The squirrel cage of a spindle motor needs a conducting ring at each end of the rotor core, to join its bars.
- 22 copper bars, 7 x 3 mm with rounded ends, long side radial, evenly spaced and centred at radius 28.55 mm. They stand 9 mm out of the core and must be joined to the ring with good conduction.
- Shaft seat: 44.06 mm. In front, a 52 mm shoulder stands 9 mm from the core.
- The ring must stay tight and centred, and the bars must not shift, up to 24,000 rpm.
- The assembled rotor is pushed in through the stator's 66 mm bore.
- Two a motor, 600 a year. There is no budget for a tool.

Speed decides the material. The slots leave 3.5 mm of the ring's section. If that alone carries the ring and the bar ends, speed alone causes 8,900 x 2,513² x (0.0326³ - 0.022³) / 3 / 0.0035 = 128 MPa. Soft copper would yield. CuCr1Zr is several times stronger and still conducts well, provided the brazing heat is brief and local.

The ring is turned, then slotted. At 65.2 mm across it passes the stator's bore with 0.4 mm to spare all round. The 44 mm bore is a shrink fit, 0.06 mm tight on the shaft, and 9 mm of length fills the space between shoulder and core.

The 22 slots are closed and 0.1 mm larger than the bars, which gives the braze a gap to run into. They are centred at radius 28.5 mm, so each bar already lies against its slot's outer end. Speed can't move it outward and upset the balance.

CAD program (CadQuery, mm):

```python
"""End ring. Shrunk on the shaft with the core, which centres it."""

import cadquery as cq

ROTOR_SEAT = 44
ROTOR_D = 65.2
BARS, BAR, BAR_R, BAR_PLAY, END_RING_L = 22, (7, 3), 28.55, 0.1, 9  # the steel core's thin bridges over the bars leak little flux

BAR_SLOT, BAR_SLOT_R = (BAR[0] + BAR_PLAY, BAR[1] + BAR_PLAY), BAR_R - BAR_PLAY / 2  # the bars lie on the slots' outer ends, so speed can't move them


def bar_slots(length):
    return cq.Workplane("XY").polarArray(BAR_SLOT_R, 0, 360, BARS).slot2D(*BAR_SLOT).extrude(length)


ring = (
    cq.Workplane("XY")
    .circle(ROTOR_D / 2)
    .circle(ROTOR_SEAT / 2)
    .extrude(END_RING_L)
    .edges("%CIRCLE")
    .chamfer(0.2)
    .cut(bar_slots(END_RING_L))
)

result = ring
```
